A 14 kg garden robot is carried by one hand at its tail, and this piece is what the hand holds. It sees 140 N, either straight up or rearward when the machine hangs nose down.

Datum: the midpoint between two screw bosses on the frame, in the plane of their faces. The bosses are at 58 mm left and right and take 4.2 mm thread-forming screws from behind. Between them the frame stays 3 or more ahead of the datum.

The piece fills an opening in the tail cover. The opening is 112 wide at its lower edge, 29 below the datum; 158 wide from 12 below to 27 above; and 108 wide at its upper edge, 44 above. The cover's outer skin lies about 32 behind the datum in the middle and 20 at the ends, and is 2.8 thick.

Fingers must hold on in both directions, with wet hands too. Outdoor use, 30,000 a year.

A plain recess would do for lifting level, but the hand would slip out when the machine hangs nose down. The fingers need something to hook behind.

So a bar, about 138 wide and 28 high, stands in a recess. It is hollow and open from below through a gap 96 wide. Fingers go in under the bar, curl up behind its face and close over a lip, which stands 7 mm deep behind the face in the middle and 3 at the ends of the gap. From the inside of the face there is 27 mm to the piece's open back, and 3 more to the frame.

PP-GF30, injection moulded with 2.8 mm walls, is stiff enough for a hollow bar and takes up little water. The bar's face is curved in plan at a radius of 300 and its edges have 3 mm chamfers for the hand. The recess floor slopes outward, so rain runs off.

The mould opens rearward, and its halves meet in the finger gap, so the hook needs no slide. A 0.3 mm gap to the cover keeps the load on the two frame screws.

The fingers pull on the lip's free edge, and a square one would cut into them, so both its corners have a radius of 1 mm. The mould's front half forms them both. The halves meet on the lip's underside, where the lower radius ends, and this joint must be free of flash.

Behind the bar's chamfers, square corners in the hollow would leave only 1.8 mm of wall: a 1.4 mm chamfer inside keeps it at 2.8. At the ends of the gap the lip needs its 3 mm to hold both this chamfer and the radius. That leaves the fingers 23.5 mm between lip and frame.

CAD program (CadQuery, mm):

```python
"""Tail grip. x to the mower's right, y forward, z up from the lawn; the brief's datum is at (0, -476, 173)."""

import math
import cadquery as cq

WALL = 2.8
CLEAR = 4.5
SEAM = 0.3  # gap between covers
SHOULDER = [(0, -507, 227), (60, -501, 225), (110, -480, 218), (146, -443, 205), (177, -390, 197), (186, -300, 199), (189, -200, 202), (196, -123, 206), (218, -60, 228),
            (227, 12, 241), (229, 76, 216), (229, 119, 168), (226, 141, 124), (211, 156, 113), (170, 180, 112), (89, 207, 112), (0, 215, 112)]
RIDGE = [(0, -493, 239), (54, -487, 237), (97, -466, 231), (113, -425, 229), (118, -376, 229), (122, -296, 229), (126, -200, 229), (142, -122, 231), (177, -58, 243),
         (196, 10, 250), (199, 70, 227), (199, 106, 190), (195, 125, 164), (182, 138, 149), (153, 158, 141), (84, 190, 138), (0, 200, 136)]
VALLEY = [(0, -481, 241), (47, -476, 240), (83, -457, 236), (98, -421, 235), (103, -374, 235), (107, -295, 235), (111, -200, 235), (119, -120, 231), (128, -55, 223),
          (133, 8, 212), (132, 62, 192), (129, 96, 175), (124, 119, 163), (116, 136, 155), (102, 152, 151), (60, 178, 147), (0, 187, 145)]
HOOD = [(0, -468, 242), (38, -464, 242), (66, -447, 240), (80, -416, 240), (85, -372, 240), (88, -295, 240), (90, -200, 240), (92, -120, 238), (92, -52, 230),
        (90, 8, 217), (86, 60, 198), (82, 92, 183), (77, 114, 172), (70, 132, 165), (60, 146, 160), (36, 164, 155), (0, 172, 153)]
HEIGHT = 259
GRIP_PLAN = [(56, 144, 8), (79, 161, 8), (79, 200, 8), (54, 217, 8)]  # x, z
GRIP_BAR = [(56, 181, 5), (69, 188, 5), (69, 198, 5), (50, 209, 5)]  # round enough for the chamfer inside
BAR_Y, BAR_R, BAR_CHAMFER = -506, 300, 3  # its face is curved in plan
GRIP_BACK, GRIP_SCREW = -476, (58, 173)
FINGER_WIDE, FINGER_LIP_Y, FINGER_Z = 96, -496.5, 172  # the way in behind the bar
LIP_R = 1  # on both corners of the lip's free edge
UP, RIGHT = cq.Vector(0, 0, 1), cq.Vector(1, 0, 0)
FAR = 600


def tan(degrees):
    return math.tan(math.radians(degrees))


def whole(half):
    """A closed outline from its right half, given from the bottom to the top."""
    return [*half, *((-x, y, r) for x, y, r in reversed(half))]


def outline(corners, height=0, grow=0, plane="XZ"):
    """A closed wire through corners (x, y, radius), anticlockwise, moved outward by grow."""
    points = [cq.Vector(c[0], c[1], 0) for c in corners]
    wire = cq.Workplane(plane).workplane(offset=height)
    for k, point in enumerate(points):
        come = (point - points[k - 1]).normalized()
        go = (points[(k + 1) % len(points)] - point).normalized()
        turn = math.atan2(come.cross(go).z, come.dot(go))
        out = (come + go).cross(UP).normalized()
        corner = point + out * (grow / math.cos(turn / 2))
        radius = max(corners[k][2] + grow, 0.3) if len(corners[k]) > 2 else 0
        run = radius * math.tan(turn / 2)
        start, end = corner - come * run, corner + go * run
        wire = wire.lineTo(start.x, start.y) if k else wire.moveTo(start.x, start.y)
        if radius:
            middle = corner - out * (radius * (1 / math.cos(turn / 2) - 1))
            wire = wire.threePointArc((middle.x, middle.y), (end.x, end.y))
    return wire.close()


def prism(corners, start, end, draft, grow=0):
    """An outline drawn from one height to another; it narrows on the way by the draft."""
    wires = [outline(corners, start, grow).val(), outline(corners, end, grow - tan(draft) * (end - start)).val()]
    return cq.Workplane(obj=cq.Solid.makeLoft(wires, True))


def heading(row, j):
    before = row[j - 1] if j else cq.Vector(-row[1].x, row[1].y, row[1].z)
    after = row[j + 1] if j + 1 < len(row) else cq.Vector(-row[-2].x, row[-2].y, row[-2].z)
    return ((row[j] - before).normalized() + (after - row[j]).normalized()).normalized()


def hull(depth=0):
    """The body within the cover's drafted wall, from tail to nose, carried straight up above the shoulder. depth sinks the wall."""
    foot = 60 - depth
    creases = [[cq.Vector(*p) for p in row] for row in (SHOULDER, RIDGE, VALLEY, HOOD)]
    shoulder, ridge = creases[:2]
    steps = [sum((row[j + 1] - row[j]).Length for row in creases) / len(creases) for j in range(len(shoulder) - 1)]
    knots = [sum(steps[:j]) for j in range(len(steps) + 1)]
    plan = [cq.Vector(p.x, p.y, 0) for p in shoulder]
    bottom, crease = [], []
    for j, p in enumerate(shoulder):
        below = heading(plan, j).cross(UP)
        above = heading(shoulder, j).cross(ridge[j] - p).normalized()
        bottom.append(p + (below * tan(1) - UP) * (p.z - foot) - below * depth)
        crease.append(p - (above + below) * (depth / (1 + above.dot(below))))
    top = [cq.Vector(p.x, p.y, HEIGHT) for p in crease]

    def curve(row, side):
        points = [cq.Vector(side * p.x, p.y, p.z) for p in row]
        return cq.Edge.makeSpline(points, [RIGHT * side, RIGHT * -side], parameters=knots, scale=False)

    right, left = ([curve(row, side) for row in (bottom, crease, top)] for side in (1, -1))
    faces = [cq.Face.makeFromWires(cq.Wire.assembleEdges([right[i], left[i]])) for i in (0, -1)]
    for lines in (right, left):
        faces += [cq.Face.makeRuledSurface(a, b) for a, b in zip(lines, lines[1:])]
    return cq.Workplane(obj=cq.Solid.makeSolid(cq.Shell.makeShell(faces)))


def grip_bar(depth=0):
    return (
        prism(whole(GRIP_BAR), 470, 520, 2, 1 - depth)
        .intersect(cq.Workplane(obj=cq.Solid.makeCylinder(BAR_R - depth, HEIGHT, cq.Vector(0, BAR_Y + BAR_R, 0))))
        .faces("<Y")
        .edges()
        .chamfer(BAR_CHAMFER - (2 - math.sqrt(2)) * depth)  # 1.4 in the hollow, for an even wall
    )


def grip_recess(depth=0):
    """The hollow that the hand reaches into, less the bar; its floor slopes outward."""
    mouth, back = whole(GRIP_PLAN), whole([(54, 159, 8), (71, 170, 8), (72, 198, 8), (51, 213, 8)])
    wires = [outline(mouth, 512, depth - 3.2).val(), outline(back, -GRIP_BACK + WALL - depth, depth - 3).val()]
    return cq.Workplane(obj=cq.Solid.makeLoft(wires, True)).cut(grip_bar(depth))


def finger_way():
    """Open from below, the hollow bar lets the fingers curl 30 deep behind its face and over its lip."""
    rise, root = tan(2), FINGER_LIP_Y - 20  # the lip has the bar's draft
    low = GRIP_BAR[0][1] - 1 - rise * (FINGER_LIP_Y + 470)
    lip = [(FINGER_LIP_Y, low, LIP_R), (FINGER_LIP_Y, low + WALL, LIP_R), (root, low + WALL + 20 * rise), (root, low + 20 * rise)]  # y, z
    opening = whole([(FINGER_WIDE / 2, FINGER_Z, 5), (FINGER_WIDE / 2, FINGER_Z + 20, 5)])
    way = prism(opening, -GRIP_BACK - 1, LIP_R + 0.2 - FINGER_LIP_Y, 1)
    return way.cut(outline(lip, grow=0.01, plane="YZ").extrude(FAR, both=True))  # it reaches round the lip and takes only its corners


grip_window = prism(whole(GRIP_PLAN), 488, FAR, -1, -SEAM)
screws = (
    cq.Workplane("XZ", origin=(0, GRIP_BACK, 0))
    .pushPoints([(way * GRIP_SCREW[0], GRIP_SCREW[1]) for way in (1, -1)])
    .circle(CLEAR / 2)
    .extrude(WALL)
)

grip = (
    grip_window.intersect(hull(-0.6))
    .cut(hull(WALL))
    .union(grip_recess(WALL).intersect(hull(1)))
    .cut(grip_recess())
    .cut(finger_way())
    .cut(screws)
)

result = grip
```
